We need a seal between a robot base and the steel plate that carries its cable sockets.

Take the centre of the plate as datum. The plate is 304 x 150 mm, 4 mm thick, with 6 mm corners. Behind it the base has a flat milled rim round an opening of 272 x 118 mm with 10 mm corners, on the same centre. Eight M5 screws pass through the joint at x = ±48 and ±144, y = ±68. They are 12 mm long and need at least 6 mm of thread in the base.

The joint sees oil mist, dust and the odd splash of coolant, with no pressure. It is opened when a socket is changed and must close again. 400 a year.

The joint is flat and sees oil, so a flat frame of NBR sheet does the job, die-cut in one stroke. The outside follows the plate and the inside follows the base's opening. That leaves a band 16 mm wide all round and nothing hanging into the cable room.

The sheet is 1 mm thick and is meant to close to 0.85. With the 4 mm plate that leaves 12 - 4.85 = 7.15 mm of screw in the base, over the 6 asked for.

The eight holes are 5.5 mm, clear of the M5 threads. On the long sides they leave 7 - 2.75 = 4.25 mm of rubber to the outer edge. The screws also hold the gasket in place, so it needs no glue. Once they are out nothing ties it to the plate: it may cling to the plate or stay on the base's rim, so look that it lies flat on all eight holes before the plate goes back.

The part in FreeCAD (millimetres):

```python
"""Plate gasket."""

import FreeCAD as App
import Part
from FreeCAD import Vector

CLEARANCE = {3: 3.4, 4: 4.5, 5: 5.5, 6: 6.6, 8: 9, 10: 11, 14: 16}


def grid(xs, ys):
    return tuple((x, y) for y in ys for x in xs)


PAD_HIGH = 8
BOX_TOP = 162
BOX_RIM = 18
GASKET_THICK = 1
PLATE_SIZE, PLATE_CORNER = (304, 150), 6
PLATE_SCREWS = (grid((-144, -48, 48, 144), (-68, 68)), 5)  # spots, size
PLATE_GASKET = ((*PLATE_SIZE, PLATE_CORNER), (PLATE_SIZE[0] - 2 * BOX_RIM + 4, BOX_TOP - PAD_HIGH - 2 * BOX_RIM, 10), PLATE_SCREWS)


def rounded_plate(length, width, radius):
    plate = Part.makeBox(length, width, GASKET_THICK, Vector(-length / 2, -width / 2, 0))
    corners = [e for e in plate.Edges if abs(e.CenterOfMass.z - GASKET_THICK / 2) < 1e-6]
    return plate.makeFillet(radius, corners)


def gasket(outside, opening, screws):
    spots, d = screws
    holes = [Part.makeCylinder(CLEARANCE[d] / 2, GASKET_THICK, Vector(x, y, 0)) for x, y in spots]
    return rounded_plate(*outside).cut([rounded_plate(*opening), *holes])


result = gasket(*PLATE_GASKET)
Part.show(result)
```
